This arm turns a bicycle's bottom bracket spindle from the left pedal, 170 mm away. Distances from the bicycle's middle plane: the spindle ends at 61 mm in a square taper, 12.65 mm across flats there and widening inward by 2 degrees a face, with an M8 x 1 bolt whose head is 20.4 mm across; the bracket's outer face is at 36 mm; the chain stay reaches 53 mm where the pedal's end sweeps past; the pedal, thread 9/16 in x 20, left-handed, seats at 88 mm. The foot pushes with 900 N, 58 mm outside that seat; a workshop must be able to draw the arm off with a standard M22 x 1 puller, and 30,000 are needed a year.

The pedal's offset twists the arm as well as bending it, so I forge it in 6061-T6 with a full, rounded section, then broach, drill and tap it.

The arm tapers from 31 x 17 mm at the boss to 22 x 12 mm at the pedal, as the bending falls. The twist doesn't fall: beside the pedal eye it is 900 x 66 = 59 N·m, which gives about 80 MPa of shear, half of what the alloy bears before yield.

The arm leans out by 13 mm along its length. Its pedal eye begins at 74 mm and so clears the chain stay by about 20 mm.

The boss is 36 mm across, which leaves 7 to 9 mm of metal outside the square's corners, where the taper tries to split it. The bolt seats 2.5 mm beyond the spindle's end, so it can still draw the arm up the taper. Outside the seat an M22 x 1 thread, 11 mm long, takes the puller.

CAD program (FreeCAD, mm):

```python
"""Left crank."""

import math

import FreeCAD as App
import Part
from FreeCAD import Vector

CRANK_L = 170
CRANK_BOSS = (36, 44, 68, 78)
CRANK_EYE = (27, 74, 81, 88)
TAPER_AF, TAPER_END, TAPER_ANGLE, TAPER_R, BOLT_SEAT, PULLER = 12.65, 61, 2, 2.1, 63.5, (22, 11)
PEDAL_THREAD = (14.3, 1.27)


def knob(d, z0, parting, z1, edge=1.5, draft=4):
    """A round boss with draft to both sides of its parting."""
    r0, r1 = (d / 2 - abs(z - parting) * math.tan(math.radians(draft)) for z in (z0, z1))
    lower = Part.makeCone(r0, d / 2, parting - z0, Vector(0, 0, z0))
    upper = Part.makeCone(d / 2, r1, z1 - parting, Vector(0, 0, parting))
    body = lower.fuse(upper)
    rims = [e for e in body.Edges if isinstance(e.Curve, Part.Circle) and abs(e.Curve.Center.z - parting) > 0.1]
    return body.makeFillet(edge, rims)


def rod(d, z0, z1, x=0):
    return Part.makeCylinder(d / 2, z1 - z0, Vector(x, 0, z0))


def rounded_wire(corners):
    """A closed wire around corners, each given as point and radius."""
    bends = []
    for i, (p, r) in enumerate(corners):
        back = (corners[i - 1][0] - p).normalize()
        ahead = (corners[(i + 1) % len(corners)][0] - p).normalize()
        half = back.getAngle(ahead) / 2
        trim = r / math.tan(half)
        middle = p + (back + ahead).normalize() * (r / math.sin(half) - r)
        bends.append((p + back * trim, middle, p + ahead * trim))
    edges = []
    for i, (start, middle, end) in enumerate(bends):
        if corners[i][1] > 0:
            edges.append(Part.Arc(start, middle, end).toShape())
        edges.append(Part.LineSegment(end, bends[(i + 1) % len(bends)][0]).toShape())
    return Part.Wire(edges)


CRANK_ROWS = [(6, 68, 31, 17), (40, 69.5, 27, 16), (85, 74.5, 24, 15), (130, 79.5, 22, 13.5), (CRANK_L, 81, 22, 12)]  # along the arm: middle, wide, thick


def arm_section(x, z, wide, thick):
    w, t = wide / 2, thick / 2
    points = [(-w, 0, 0), (1 - w, -t, 4), (w - 1, -t, 4), (w, 0, 0), (w - 1, t, 4), (1 - w, t, 4)]
    return rounded_wire([(Vector(x, y, z + dz), r) for y, dz, r in points])


def crank_forging():
    arm = Part.makeLoft([arm_section(*row) for row in CRANK_ROWS], True, False, False, 8)
    return arm.fuse(knob(*CRANK_BOSS, 2)).fuse(knob(*CRANK_EYE).translated(Vector(CRANK_L, 0, 0)))


def taper(z0, z1):
    """The square taper of the bracket spindle."""
    squares = []
    for z in (z0, z1):
        af = TAPER_AF + 2 * (TAPER_END - z) * math.tan(math.radians(TAPER_ANGLE))
        h = af / 2
        squares.append(rounded_wire([(Vector(x, y, z), TAPER_R) for x, y in ((-h, -h), (h, -h), (h, h), (-h, h))]))
    return Part.makeLoft(squares, True)


inner, outer = CRANK_BOSS[1], CRANK_BOSS[3]
result = (
    crank_forging()
    .cut(taper(inner - 1, BOLT_SEAT + 1))
    .cut(rod(PULLER[0] - 1, BOLT_SEAT, outer))
    .cut(rod(PULLER[0], outer - PULLER[1], outer))  # M22 x 1, for the puller
    .cut(rod(PEDAL_THREAD[0], 0, 100, CRANK_L))
)
Part.show(result)
```
